We need a tube that leads wires through the middle of a robot joint and carries the output's angle back to an encoder; 1,500 a year.

It turns with the output flange at up to 30 rpm, inside a motor shaft of Ø19 bore that runs at 3,030 rpm. Measured from the tube's end in the flange:
- 0 to 4.2 mm: flange seat, Ø14.95 H7, with a Ø12 opening beyond
- 5.2 to 8.2 mm: lip of a 15 × 21 × 3 shaft seal that sits in the motor shaft and turns with it, with grease on the flange side
- 91.3 to 95.3 mm: inner ring of a 15 × 21 × 4 ball bearing, which must slide on; its outer ring sits in the motor shaft
- 95.3 to 104.2 mm: spacer sleeve, bore 15.03, and shim, bore 15, which slide on and carry the encoder ring
- 104.2 to 108.2 mm: encoder ring, bore 15, held by a radial M2 set screw

The wire bundle is about 9 mm across, and each end takes a grommet with a 0.6 mm wall. The only loads are seal and bearing drag.

Torque is negligible here; what counts is a true, smooth outside over the whole length. I start from 1.4034 stainless bar, drill it through, turn it to 108.7 mm and mill the flat. It is then hardened to at least 45 HRC, and the outside is ground last, which also takes off what the hardening has warped. The seal then runs on bare metal, with no plating to upset the fits.

304 tube would save the drilling and the hardening, but it is too soft for that seal. Its lip turns with the motor shaft and rubs the tube at about 3,000 rpm: π × 0.015 m × 50 per second = 2.4 m/s. Such a track needs at least 45 HRC; annealed 304 has under 20, and would wear a groove that lets the grease past.

One diameter serves every neighbour: 14.99 mm, js5. It presses into the 14.95 mm flange seat with 0.04 mm nominal interference, yet slides through the 15 mm bearing and encoder ring. Grinding one plain cylinder is also simpler than grinding steps.

The bore is 12 mm. That matches the flange's opening and leaves 10.8 mm inside the grommets for the 9 mm bundle. The wall is 1.5 mm.

A flat about 0.2 mm deep runs from 104.2 mm to the end. The set screw bears on it, so its mark can't raise a burr on the ground surface and jam the ring. Both outer edges have 0.3 mm chamfers for pressing and threading.

CAD program (OpenSCAD, mm):

```openscad
// Large cable tube, of 1.4034 stainless, hardened to at least 45 HRC and then ground outside. Its axis is z, with the origin inside the joint: the end in the flange, from which the brief measures, is at z = -62.2, and the encoder's end at z = 46.5.

$fn = 96;

out = 77;  // output face along -z
spigot = 13.5;  // coupling spigot
way_r = 6;  // cable tube's bore
tube_r = 7.5;
rear = 12;  // rear plate's seat and thickness
rear_t = 5;
brake = 15;

EDGE = 0.3;
TUBE_STOP = 0.8;
TUBE_SLIP = 0.005;
CODE = 4;
READ_GAP = 0.5;
READER = 0.9;
PCB = 1.6;
SHIM = 0.5;
SET_FLAT = 0.2;

// the levels that follow from the sizes
web = spigot + 0.5 - out;
brake_at = rear + rear_t;
code_seat = brake_at + brake + 1.1;
motor_code = code_seat + SHIM;
board = motor_code + CODE + READ_GAP + READER;
output_code = board + PCB + READER + READ_GAP;
tube_to = output_code + CODE + 0.5;

// The flat for an encoder ring's set screw, at its distance from the axis and the z where it begins
module set_screw_flat(r, z) {
    translate([r, -r, z])
        cube([1, 2 * r, 2 * CODE]);
}

module cable_tube_outline() {
    r = tube_r - TUBE_SLIP;
    foot = web + TUBE_STOP;
    polygon([
        [way_r, foot],
        [r - EDGE, foot],
        [r, foot + EDGE],
        [r, tube_to - EDGE],
        [r - EDGE, tube_to],
        [way_r, tube_to]
    ]);
}

difference() {
    rotate_extrude() cable_tube_outline();
    set_screw_flat(tube_r - SET_FLAT, output_code);
}
```
